The red side lamp of a robotic mower needs an outer lens that lies flush in its plastic shell and is seen from the side and from behind. Its recess is 1.5 mm deep, with corners, in millimetres aft and up from the lowest one, at (0,0), (47,11.5), (72,21.5), (44,24.5) and (3,20.5), each rounded by 1 mm; at 47 mm aft the shell turns inward by about 54 degrees. These places are as seen straight from the side; the shell's wall leans inward toward the top, by 20 degrees ahead of that turn and by 14 degrees behind it. Light comes from a red LED module behind a window from 13 to 33 mm aft and 11.5 to 17.5 mm up. It lives in sun, rain and grass, and 50,000 left-hand lenses are needed a year.

The recess fixes the outline, so the choices left are the material, the fit and the face. Red polycarbonate is clear enough for the LED and tough enough for branches, and injection moulding forms the bend round the shell's corner in one piece. It must be a UV-stabilised grade, since plain polycarbonate yellows and turns brittle in the sun.

I leave 0.2 mm all round for tolerance and fill the 1.5 mm depth, so the outside is flush and nothing catches. The lens is bonded to the recess all round the window, which closes it against water.

A bare window of 20 x 6 mm would show as a small bright patch. Grooves 0.6 mm wide and 0.3 mm deep cross the long face in triangles with 6 mm sides and break up the light. They stop about 6 mm before the corner, so the bend and the tip stay smooth.

The part in CadQuery (millimetres):

```python
"""Left lamp lens, where it sits on the mower: x runs aft, z up, and the left side is -y. The recess's lowest corner is at x = 320, z = 163.5."""

import cadquery as cq
from math import acos, atan2, cos, hypot, radians, sin, tan

RIDGE = [(-110, 99), (-85, 118), (-59, 134), (14, 170), (98, 200), (183, 222), (261, 239), (320, 246), (380, 248), (450, 244.5), (521, 236), (580, 224)]  # x, z along the middle
SPINE_RISE = [(-110, 22), (20, 25), (85, 24), (155, 15), (200, 8), (260, 1), (320, 0), (450, 0), (580, 0)]  # of the nose's spine over the dome
SPINE_HALF = [(-110, 38), (-60, 42), (60, 54), (180, 57), (300, 57), (580, 57)]
DOME_RADIUS = [(-110, 450), (60, 490), (170, 590), (244, 495), (320, 445), (450, 440), (580, 440)]  # across
SPINE_FLANK, CREASE_RADIUS = 36, 6
NOSE_CORNERS = [(-88, 46, 110, 18), (80, 71, 140, 22), (164, 248, 125, 20)]  # x, y, z and radius at the seam
TAIL_CORNERS = [(467, 73, 209, 8), (552, 37, 214, 10)]
WING_CORNER = (367, 233, 172, 5)
SHELL_CORNERS, SHELL_LEANS = [*NOSE_CORNERS, WING_CORNER, *TAIL_CORNERS], [12, 8, 15, 20, 14, 14, 12]  # nose, its side, shoulder, flank, wing, tail's side, tail
WING_CREASE, WING_FALL = [(400, 56), (320, 221)], [(-0.3, 0.27), (0.5, 0.3), (1.25, 0.06)]  # behind this line the wing falls away, by so much along it
TAIL_FACET = [(400, 56, 244.5), (461, 69, 226), (550, 29, 228)]  # three points of the chamfer along the tail
LAMP = [(320, 163.5), (367, 175), (392, 185), (364, 188), (323, 184)]  # x, z
LAMP_RADIUS = 1
LAMP_DEPTH = 1.5
LAMP_PRISM = 6
DISC_X = 224


def slope(angle):
    return tan(radians(angle))


def outline(corners, z):
    """A level wire through corners (x, y, radius)."""
    path = []
    for before, here, after in zip(corners[-1:] + corners[:-1], corners, corners[1:] + corners[:1]):
        at, r = cq.Vector(here[0], here[1], z), here[2]
        back = (cq.Vector(before[0], before[1], z) - at).normalized()
        on = (cq.Vector(after[0], after[1], z) - at).normalized()
        half = back.getAngle(on) / 2
        path.append([at + back * (r / tan(half)), at + (back + on).normalized() * (r / sin(half) - r), at + on * (r / tan(half))])
    edges = []
    for bend, following in zip(path, path[1:] + path[:1]):
        edges += [cq.Edge.makeThreePointArc(*bend), cq.Edge.makeLine(bend[-1], following[0])]
    return cq.Wire.assembleEdges(edges)


def mirrored(half):
    """The whole outline from its corners on the side of positive second coordinate."""
    return [*half, *[(x, -y, *rest) for x, y, *rest in half[::-1] if y]]


def between(table, x):
    """The value of a table at x, on a smooth curve through its rows."""
    k = min(max(sum(row[0] <= x for row in table) - 1, 0), len(table) - 2)

    def rate(i):
        a, b = table[max(i - 1, 0)], table[min(i + 1, len(table) - 1)]
        return (b[1] - a[1]) / (b[0] - a[0])

    step = table[k + 1][0] - table[k][0]
    t = (x - table[k][0]) / step
    return (1 + 2 * t) * (1 - t) ** 2 * table[k][1] + t * t * (3 - 2 * t) * table[k + 1][1] + step * t * (1 - t) * ((1 - t) * rate(k) - t * rate(k + 1))


def walled(corners, leans, wall, bottom, top):
    """A body of flat walls through the corners (x, y, z, radius) of one side, each leaning inward by its angle, less a wall's thickness."""
    ring, leans = mirrored(corners), [*leans[1:], *leans[-2::-1]]
    planes = []
    for a, b, lean in zip(ring, ring[1:] + ring[:1], leans):
        heading = atan2(b[1] - a[1], b[0] - a[0]) + acos(-slope(lean) * (b[2] - a[2]) / hypot(b[0] - a[0], b[1] - a[1]))
        nx, ny = cos(heading), sin(heading)
        planes.append((nx, ny, slope(lean), nx * a[0] + ny * a[1] + slope(lean) * a[2] - wall / cos(radians(lean))))

    def level(z):
        points = []
        for k, corner in enumerate(ring):
            (ax, ay, at, ad), (bx, by, bt, bd) = planes[k - 1], planes[k]
            ad, bd, cross = ad - at * z, bd - bt * z, ax * by - ay * bx
            points.append(((ad * by - ay * bd) / cross, (ax * bd - ad * bx) / cross, max(corner[3] + (wall if cross > 0 else -wall), 1)))
        return outline(points, z)

    return cq.Workplane(obj=cq.Solid.makeLoft([level(bottom), level(top)], True))


def crown(x, y):
    """The height of the shell's top."""
    t = min(max((abs(y) - between(SPINE_HALF, x)) / SPINE_FLANK, 0), 1)
    return between(RIDGE, x) - y * y / (2 * between(DOME_RADIUS, x)) - between(SPINE_RISE, x) * t ** 3 * (10 - 15 * t + 6 * t * t)


def tail_facet():
    a, b, c = (cq.Vector(*p) for p in TAIL_FACET)
    return cq.Plane(origin=a, normal=(c - a).cross(b - a))


def wing_crease(t):
    """A point of the crease across the wing, from its root (0) to the lamp (1), and the way in which the wing falls from it."""
    (x0, y0), (x1, y1) = WING_CREASE
    x, y = x0 + t * (x1 - x0), y0 + t * (y1 - y0)
    return cq.Vector(x, y, crown(x, y)), cq.Vector(y1 - y0, x0 - x1, 0).normalized() - cq.Vector(0, 0, between(WING_FALL, t))


def over_wing():
    """All that lies above the facets of the wing and the tail."""
    def section(behind):
        a, b, c = (at + fall * behind for at, fall in (wing_crease(t) for t, _ in WING_FALL))
        corners = [c, cq.Vector(c.x, c.y, 320), cq.Vector(a.x, a.y, 320), a]
        return cq.Wire.assembleEdges([cq.Edge.makeSpline([a, b, c]), *(cq.Edge.makeLine(p, q) for p, q in zip(corners, corners[1:]))])

    room = cq.Workplane(obj=cq.Solid.makeLoft([section(-25), section(100)], True))
    return room.intersect(cq.Workplane(tail_facet()).rect(800, 800).extrude(300))


def dome():
    """All that lies under the shell's top."""
    def across(x):
        half = between(SPINE_HALF, x)
        right = [half * 0.45, half * 0.8, *(half + SPINE_FLANK * k / 6 for k in range(8)), half + SPINE_FLANK + 20, 145, 185, 230, 275]
        return [-y for y in right[::-1]] + [0] + right

    sections = []
    for x in range(-105, 576, 34):
        top = [cq.Vector(x, y, crown(x, y)) for y in across(x)]
        foot = [top[-1], cq.Vector(x, top[-1].y, -60), cq.Vector(x, top[0].y, -60), top[0]]
        sections.append(cq.Wire.assembleEdges([
            cq.Edge.makeSpline(top, parameters=across(DISC_X)),
            *(cq.Edge.makeLine(a, b) for a, b in zip(foot, foot[1:])),
        ]))
    return cq.Workplane(obj=cq.Solid.makeLoft(sections))


def skirt(wall):
    return walled(SHELL_CORNERS, SHELL_LEANS, wall, 92, 252)


def hood():
    """The shell as one solid that runs on below the seam, with the wing's facets on the lamp's side."""
    body = skirt(0).intersect(dome())
    body = body.faces(">Z").edges().fillet(CREASE_RADIUS)
    return body.cut(over_wing())


def lamp_seat(gap=0):
    return (
        cq.Workplane("XZ", origin=(0, 300, 0))
        .polyline(LAMP).close()
        .offset2D(-gap)
        .extrude(150)
        .edges("|Y").fillet(LAMP_RADIUS - gap)
        .cut(skirt(LAMP_DEPTH))
    )


(x0, z0), (x1, z1) = LAMP[:2]
along = cq.Plane(origin=(x0, 0, z0), xDir=(x1 - x0, 0, z1 - z0), normal=(0, -1, 0))
lattice = (
    cq.Sketch()
    .rarray(LAMP_PRISM, 1, 30, 1)
    .rect(0.6, 80, angle=-30)
    .rect(0.6, 80, angle=30)
    .reset()
    .rarray(1, LAMP_PRISM * cos(radians(30)), 1, 9)
    .rect(160, 0.6)
    .reset()
    .clean()
)
field = (
    cq.Workplane("XZ", origin=(0, 300, 0))
    .polyline([(x0 + 2.5, z0 + 2.5), (361, 175.4), (358, 183), (x0 + 4.5, 181.5)]).close()
    .extrude(150)
)
grooves = cq.Workplane(along).placeSketch(lattice).extrude(-300).intersect(field)

lens = lamp_seat(0.2).intersect(hood()).cut(grooves.cut(skirt(0.3)))

result = lens.mirror("XZ")
```
